Hydrogen and methane enter a microwave plasma chamber through a groove in its water-cooled steel roof. This part closes the groove from below and spreads the gas evenly round the chamber.

- Datum: the roof's flat underside, on the chamber's axis.
- Groove: 120 to 132 mm in diameter, 4 mm deep, fed at one point.
- Opening in the roof: 98 mm. A 2.45 GHz wave in TM01 mode comes down through it and needs at least 93.7 mm.
- Way in: from below, through a 140 mm bore with weld beads on its wall.
- Gas: 1100 sccm.
- Surroundings: hydrogen plasma at up to 250 Torr for days, and vacuum before each run. The part faces the plasma and must shed its heat to the roof.
- It must come off for cleaning.
- Make 20 a year.

This ring has to pass on heat as well as gas, so it is a flat copper plate that lies on the cooled roof. Hot hydrogen cracks copper that holds oxygen, hence the oxygen-free grade. It is laser-cut from 3 mm sheet, and the small holes are drilled.

The bore is 98 mm, like the roof's, so it does not narrow the wave's path. The outside is 136 mm. That covers the groove by 2 mm and leaves 2 mm a side to pass the weld beads.

Gas leaves through 24 holes of 0.6 mm on a 126 mm circle, along the middle of the groove. Together they open 24 × 0.283 = 6.8 mm². The groove offers 6 × 4 = 24 mm² each way round. But the flow is laminar, so friction shares it out, not area. For the same gas, a hole's pressure loss goes as 128 × 3.36 / (24π × 0.6⁴) = 44, with 0.36 mm added to its length for its ends. The groove's loss over the 198 mm to the far side goes as 12 × 198 / (4 × 6 × 4³ × 0.59) = 2.6, as it carries a quarter of the gas on average.

So the far holes get only about 6% less than the near ones. Holes of 1 mm would not spread the gas evenly: their loss goes as only 6.1, and the far ones would get about 30% less.

Eight M3 countersunk screws on a 110 mm circle hold it, flush towards the plasma. Their countersinks are 1.7 mm deep, so 1.5 mm sheet would be cut through.

CAD program (FreeCAD, mm):

```python
"""Gas ring. Spreads the gas, and lies flat on the cooled roof.

z = 0 is its face towards the plasma; the roof's underside, the brief's datum, is at z = 3.
"""

from math import cos, radians, sin

import FreeCAD as App
import Part
from FreeCAD import Vector

APERTURE = 98
GAS_RING_D, GAS_RING_T, GAS_RING_SCREWS, GALLERY = 136, 3, (110, 8), (120, 132)  # it passes the weld beads with 2 a side; circle and count of its screws
CLEAR = {3: 3.4, 4: 4.5, 5: 5.5, 6: 6.6, 8: 9, 10: 11, 12: 13}


def polar(r, angle, z=0):
    return Vector(r * cos(radians(angle)), r * sin(radians(angle)), z)


def circle(d, count, z=0, start=0):
    return [polar(d / 2, start + 360 * k / count, z) for k in range(count)]


def holes(shape, d, depth, points):
    return shape.cut([Part.makeCylinder(d / 2, depth, p) for p in points])


def countersunk(shape, d, depth, points):
    """Screw holes up from points, with 90 degree countersinks at the points."""
    sink = 1.12 * d
    shape = holes(shape, CLEAR[d], depth, points)
    return shape.cut([Part.makeCone(sink, 0, sink, p) for p in points])


ring = Part.makeCylinder(GAS_RING_D / 2, GAS_RING_T)
ring = ring.cut(Part.makeCylinder(APERTURE / 2, GAS_RING_T))
ring = holes(ring, 0.6, GAS_RING_T, circle(sum(GALLERY) / 2, 24, start=7.5))  # wider ones would starve the far side
ring = countersunk(ring, 3, GAS_RING_T, circle(*GAS_RING_SCREWS))

result = ring
Part.show(result)
```
